Needed: 6,000 a year, four for each warehouse vehicle. The part holds up the end of a plastic body shell above the steel floor plate.

Measured from the shell screw's axis and the floor plate's top:

- The shell's lug is 3 mm thick, has a 6 mm hole, and its underside lies 75 mm up.
- An M5 screw comes from above. Nobody can reach underneath with a spanner.
- Outward, the inner face of a steel skirt stands 30 mm from the axis and slants inward to one side by 8 degrees. Stay clear of it.
- The part becomes a fixed piece of the steel frame and is coated with it.
- Load: a 100 N push on the shell, shared by two of these parts, so 50 N at the lug in any level direction.

A strip of 3 mm S235, 24 mm wide, is laser-cut and bent twice into a C. The top tab carries the lug. The upright stands 19 mm outward of the screw, which leaves at least 9 mm to the skirt, and the foot turns back inward under the tab, where there is room to weld it to the floor plate.

The top tab has a 6.4 mm hole for a press-in M5 nut, since no spanner reaches there. The nut stays captive when the shell comes off.

The 50 N push bends the upright over about 69 mm: 50 × 69 / (24 × 3² / 6) = 96 MPa, against a yield of 235. Both bends have the same 3 mm inner radius and the same direction, so the strip needs one bending tool.

CAD program (FreeCAD, mm):

```python
"""Band post.

+x points outward and +z up; the screw's axis is at x = 9, and the floor plate's top at z = -72.
"""

import math

import FreeCAD as App
import Part
from FreeCAD import Vector

WALL = 3
CLEARANCE = 25
BAND_Z = 108
POST_W, POST_TAB, POST_HOLE, BRACKET_T = 24, 22, 9, 3
CLINCH_HOLE = {4: 5.4, 5: 6.4}
FLOOR_T = 5
FLOOR_Z = CLEARANCE + FLOOR_T

FOOT = 14
INNER_R = BRACKET_T
OUTER_R = INNER_R + BRACKET_T
UPPER_Z = -INNER_R
LOWER_Z = UPPER_Z - (BAND_Z - WALL - FLOOR_Z - 4 * BRACKET_T)


def point(x, z):
    return Vector(x, -POST_W / 2, z)


def line(start, end):
    return Part.LineSegment(point(*start), point(*end)).toShape()


def bend(z, radius, start, end):
    """An arc about (POST_TAB, z), between two angles in degrees from +x towards +z."""
    points = []
    for angle in (start, (start + end) / 2, end):
        a = math.radians(angle)
        points.append(point(POST_TAB + radius * math.cos(a), z + radius * math.sin(a)))
    return Part.Arc(*points).toShape()


outer_x = POST_TAB + OUTER_R
inner_x = POST_TAB + INNER_R
foot_x = POST_TAB - FOOT
bottom = LOWER_Z - OUTER_R
foot_top = LOWER_Z - INNER_R

profile = Part.Wire([
    line((0, BRACKET_T), (POST_TAB, BRACKET_T)),
    bend(UPPER_Z, OUTER_R, 90, 0),
    line((outer_x, UPPER_Z), (outer_x, LOWER_Z)),
    bend(LOWER_Z, OUTER_R, 0, -90),
    line((POST_TAB, bottom), (foot_x, bottom)),
    line((foot_x, bottom), (foot_x, foot_top)),
    line((foot_x, foot_top), (POST_TAB, foot_top)),
    bend(LOWER_Z, INNER_R, -90, 0),
    line((inner_x, LOWER_Z), (inner_x, UPPER_Z)),
    bend(UPPER_Z, INNER_R, 0, 90),
    line((POST_TAB, 0), (0, 0)),
    line((0, 0), (0, BRACKET_T)),
])
strip = Part.Face(profile).extrude(Vector(0, POST_W, 0))

hole = Part.makeCylinder(CLINCH_HOLE[5] / 2, BRACKET_T + 2, Vector(POST_HOLE, 0, -1))

result = strip.cut(hole)
Part.show(result)
```
